Two of these, one above the other, close the back of a chest of drawers: 4,000 a year. They stop the case from racking, and they are its counterweight. Together they must bring at least 8 kg to the rear, or the chest tips when a child hangs on a drawer.

The sides are 730 mm apart, and each sheet has 368 mm of height. Take the middle of that height and the sheet's inner face as datum. Each side has cam bolts at ±112 mm, 6 mm behind the face, reaching 34 mm inwards, and 8 mm dowels at ±144 mm, 9 mm behind it, standing out 19 mm. Drawers stop 2 mm in front of the inner face; the room's wall is 53 mm behind it.

The upper sheet also holds a wall-strap bracket near its top, with two 4 × 20 mm screws 24 mm apart through its 2.5 mm plate, for a 267 N pull. The owner must not be able to fit a sheet wrongly.

Weight is wanted here, so the cheap way is thick board. At 750 kg/m³, 730 × 367 × 22 mm of MDF weighs 4.4 kg, or 8.8 kg for the pair. The height leaves 1 mm between the sheets.

That thickness also takes real joints in the ends. Each end has two 7 mm bolt holes and two dowel holes, and the cams drop into 15 mm bores, 9.5 mm deep, in the inner face. Cams pull the sides tight; dowels carry the racking shear.

All holes are symmetrical about the middle. The bracket's pilots are repeated 40 mm from both long edges, so either sheet fits above or below and either way up. They are 18 mm deep in the rear face and leave 4 mm; the screws go 17.5 mm in, so no screw point reaches the drawers. The sheet is sawn, routed, bored in a jig at its ends, and painted.

The part in FreeCAD (millimetres):

```python
"""Back sheet. Alike at both long edges, so that it fits above or below, either way up."""

import FreeCAD as App
import Part
from FreeCAD import Vector

HEIGHT = 958
BOARD = 15  # top and bottom; the same for sides and drawer fronts
OPENING_W = 730
BACK_T = 22
BACK_GAP = 1  # between its two sheets
BACK_BOLT, BACK_DOWEL, BACK_DOWEL_IN = 112, 144, 9  # from a sheet's middle line; the dowels' depth under its inner face
LEG_H = 190
PAD_T = 2
CAM_D, CAM_DEPTH, CAM_AXIS, CAM_EDGE = 15, 9.5, 6, 34  # 15 mm cam, 34 from the edge
BOLT_HOLE = 7
DOWEL_D = 8
DOWEL_DEPTH = 21
PILOT = 2.5
BRACKET_X = (-12, 12)
RESTRAINT_DOWN, RESTRAINT_PILOT = 40, 18  # from the back's edge; depth of the pilots
BASE_Z, TOP_Z = PAD_T + LEG_H + BOARD, HEIGHT - BOARD
SIDE_H = TOP_Z - BASE_Z
BACK_H = SIDE_H / 2 - BACK_GAP

sheet = Part.makeBox(OPENING_W, BACK_H, BACK_T, Vector(-OPENING_W / 2, -BACK_H / 2, -BACK_T))
cams = [
    Part.makeCylinder(CAM_D / 2, CAM_DEPTH, Vector(x, y, -CAM_DEPTH))
    for x in (CAM_EDGE - OPENING_W / 2, OPENING_W / 2 - CAM_EDGE)
    for y in (-BACK_BOLT, BACK_BOLT)
]
sheet = sheet.cut(cams)

for s in (-1, 1):
    edge = s * OPENING_W / 2
    bolts = [
        Part.makeCylinder(
            BOLT_HOLE / 2, CAM_EDGE, Vector(min(edge, edge - s * CAM_EDGE), y, -CAM_AXIS), Vector(1, 0, 0)
        )
        for y in (-BACK_BOLT, BACK_BOLT)
    ]
    dowels = [
        Part.makeCylinder(
            DOWEL_D / 2, DOWEL_DEPTH, Vector(min(edge, edge - s * DOWEL_DEPTH), y, -BACK_DOWEL_IN), Vector(1, 0, 0)
        )
        for y in (-BACK_DOWEL, BACK_DOWEL)
    ]
    pilots = [
        Part.makeCylinder(PILOT / 2, RESTRAINT_PILOT, Vector(x, s * (BACK_H / 2 - RESTRAINT_DOWN), -BACK_T))
        for x in BRACKET_X
    ]
    sheet = sheet.cut(bolts + dowels + pilots)

result = sheet.removeSplitter()
Part.show(result)
```
